- Closes the back of a stepper motor and holds its rear bearing. 100,000 a year.
- Datum: the stator's rear face, on the axis; distances run rearward.
- Stator: 57 mm square, scalloped corners, bore 35 H5; rotor 2.5 mm inside it with a 0.05 mm gap.
- Bearing 22 x 7, from 0.5 to 7.5 mm, free to slide. A 21.6 mm wave washer behind it needs a 1 mm gap to give 45 N. Radial load 30 N.
- Shaft: 6.35 mm, tip at 23 mm, at least 10 of it free.
- Wiring rises to 7.9 mm, with a 0.25 film above it, between radius 18.4 and an octagon 25.7 from axis to side.
- Rubber grommet on the +X side: its 1.6 mm groove grips the wall round an opening 9.4 wide and 8 high, open to the stator; inner lip 12.4 wide.
- Four M3 screws at (±16, ±25.5), tips at 7.4 mm. An encoder bracket must fix to the back.

The wiring and its film need 8.15 mm, and the shaft leaves 13 for the whole bell. I make the room 8.5 deep with a 2.5 mm floor, 11 in all, so 12 mm of shaft stays free.

The bearing ends at 7.5 and the washer wants 1 mm, which puts the pocket floor at 8.5 as well. Pocket and register (34.99 mm, 1.6 into the bore) are turned in one chucking to keep the rotor central.

It is die-cast in A380. The back fits nothing closely, so it stays as cast and saves a second turning. The grommet's opening runs out to the rim, so the die forms it without a slide, and the wall there is thinned from inside, to 1.4 mm at the rim and, with the draft, 1.7 at the top of the opening. The rubber takes up the 0.1 mm by which that exceeds its groove.

The M3 holes are tapped right through. The screws fill 7.4 mm, and the last 3.6 takes the encoder bracket.

The model, in CadQuery:

```python
"""Rear bell."""

from math import cos, pi, radians, sin, tan
import cadquery as cq

FRAME = 57
FLAT = 38  # width of each side between the scallops
SCALLOP_R = 4.5
LOBE_R = 1.5
REAR_LENGTH = 11
TIE_X, TIE_Y = 32, 51
TIE_D = 3
STOCK = 0.5  # left on the castings for turning
DRAFT_OUT, DRAFT_IN = 1, 3
CAST_R = 0.8
ROOM, ROOM_R = 26.3, 3  # octagonal room for the coil ends, from the axis to a side
REAR_FLOOR = 2.5
HUB_D = 35.6  # as cast, at its top
REGISTER_D, REGISTER_H = 34.99, 1.6  # 35 h6 in the stator's honed bore
REGISTER_RELIEF, REGISTER_RELIEF_D = 0.3, 39  # keeps the hub off the stator's teeth
POCKET_D = 22.01  # 22 H6, fine-bored, for a 608 bearing
REAR_POCKET = 8.5
REAR_HOLE_D = 10
LEAD_IN = 0.3
EXIT_W, EXIT_H, EXIT_R = 9.4, 8, 3  # notch for the grommet
EXIT_WALL, EXIT_RECESS_W, EXIT_REACH = 1.4, 13.6, 5
POLES = 8
POLE_ANGLE = 360 / POLES


def turned(x, y, angle):
    """The point x, y turned about the axis."""
    c, s = cos(radians(angle)), sin(radians(angle))
    return x * c - y * s, x * s + y * c


def rounded_polygon(corners):
    """A sketch from corners (x, y, radius)."""
    points = [c[:2] for c in corners]
    shape = cq.Sketch().polygon([*points, points[0]])
    for x, y, radius in corners:
        if radius:
            shape = shape.reset().vertices(cq.selectors.NearestToPointSelector((x, y, 0))).fillet(radius)
    return shape.reset()


def drafted(profile, plane, length, angle):
    """The profile extruded from plane, its sides leaning in by the draft angle."""
    return cq.Workplane(plane).placeSketch(profile).extrude(length, taper=angle)


def frame_corners(lobe_r=LOBE_R):
    """The square with scalloped corners that the stack and both bells share."""
    quarter = [(FRAME / 2, FLAT / 2, lobe_r), (FLAT / 2, FLAT / 2, SCALLOP_R), (FLAT / 2, FRAME / 2, lobe_r)]
    return [(*turned(x, y, a), r) for a in range(0, 360, 90) for x, y, r in quarter]


def octagon_corners(side, radius):
    return [(*turned(side, side * tan(pi / POLES), k * POLE_ANGLE), radius) for k in range(POLES)]


TIE_PLACES = [(sx * TIE_X / 2, sy * TIE_Y / 2) for sx, sy in ((1, 1), (-1, 1), (-1, -1), (1, -1))]
RIM_PLANE = cq.Plane.XY(origin=(0, 0, -STOCK))  # a bell's rim as cast; the rear bell's parting


def bell_inside(depth):
    """What the die's core takes out of a bell: the stator's face is z = 0, and the bell lies above it."""
    top = -REGISTER_H - STOCK
    hub = cq.Solid.makeCone(
        HUB_D / 2, HUB_D / 2 + (depth - top) * tan(radians(DRAFT_IN)), depth - top, pnt=cq.Vector(0, 0, top)
    )
    return (
        drafted(rounded_polygon(octagon_corners(ROOM, ROOM_R)), RIM_PLANE, depth + STOCK, DRAFT_IN)
        .cut(cq.Workplane(obj=hub))
        .faces(">Z")
        .edges()
        .fillet(CAST_R)
    )


def bell_hub():
    """The top of the cast hub, which stands proud of the rim."""
    hub = cq.Solid.makeCone(
        HUB_D / 2,
        HUB_D / 2 + REGISTER_H * tan(radians(DRAFT_IN)),
        REGISTER_H,
        pnt=cq.Vector(0, 0, -REGISTER_H - STOCK),
    )
    return cq.Workplane(obj=hub)


def cored_pocket(depth):
    """The bearing pocket as cast. The sprue stands on its floor, and is drilled out with the shaft hole."""
    top, floor, mouth = -REGISTER_H - STOCK, depth - STOCK, POCKET_D / 2 - LEAD_IN
    pocket = cq.Solid.makeCone(
        mouth, mouth - (floor - top) * tan(radians(DRAFT_IN)), floor - top, pnt=cq.Vector(0, 0, top)
    )
    return cq.Workplane(obj=pocket).faces(">Z").edges().fillet(CAST_R)


def turned_inside(floor, hole_d):
    """What the lathe takes from a bell's inner side in one chucking: rim, register, pocket and shaft hole."""
    top, far = -REGISTER_H, 2 * floor
    clear, register, pocket, hole = REGISTER_RELIEF_D / 2, REGISTER_D / 2, POCKET_D / 2, hole_d / 2
    return (
        cq.Workplane("XZ")
        .polyline([
            (0, 2 * top), (FRAME, 2 * top), (FRAME, 0), (clear, 0), (clear, REGISTER_RELIEF), (register, REGISTER_RELIEF),
            (register, top + LEAD_IN), (register - LEAD_IN, top), (pocket + LEAD_IN, top), (pocket, top + LEAD_IN), (pocket, floor),
            (hole, floor), (hole, far), (0, far),
        ])
        .close()
        .revolve(360, (0, 0, 0), (0, 1, 0))
    )


def rear_bell_outside():
    return (
        drafted(rounded_polygon(frame_corners()), RIM_PLANE, REAR_LENGTH + STOCK, DRAFT_OUT)
        .faces(">Z")
        .edges()
        .fillet(CAST_R)
    )


def exit_profile(foot):
    """The grommet's notch, seen from the side."""
    lean = (EXIT_H - foot) * tan(radians(DRAFT_IN))
    return rounded_polygon([(-EXIT_W / 2 - lean, foot, 0), (EXIT_W / 2 + lean, foot, 0), (EXIT_W / 2, EXIT_H, EXIT_R), (-EXIT_W / 2, EXIT_H, EXIT_R)])


def rear_bell_casting():
    depth = REAR_LENGTH - REAR_FLOOR
    # the wall is thinned for the grommet's groove
    recess = (
        cq.Sketch()
        .push([(FRAME / 2 - EXIT_WALL - EXIT_REACH / 2, 0)])
        .rect(EXIT_REACH, EXIT_RECESS_W)
        .reset()
        .vertices()
        .fillet(CAST_R)
        .reset()
    )
    notch = (
        cq.Workplane("YZ")
        .workplane(offset=FRAME / 2)
        .placeSketch(exit_profile(-STOCK))
        .extrude(-EXIT_REACH)
    )
    return (
        rear_bell_outside()
        .cut(bell_inside(depth))
        .union(bell_hub())
        .cut(cored_pocket(REAR_POCKET))
        .cut(drafted(recess, RIM_PLANE, depth + STOCK, DRAFT_IN))
        .cut(notch)
    )


bell = rear_bell_casting().cut(turned_inside(REAR_POCKET, REAR_HOLE_D))

# tapped through: the thread behind the tie screws takes an encoder's bracket
result = (
    bell.copyWorkplane(cq.Workplane(cq.Plane((0, 0, 0), (1, 0, 0), (0, 0, -1))))
    .pushPoints(TIE_PLACES)
    .cskHole(TIE_D, TIE_D + 2 * LEAD_IN, 90)
)
```
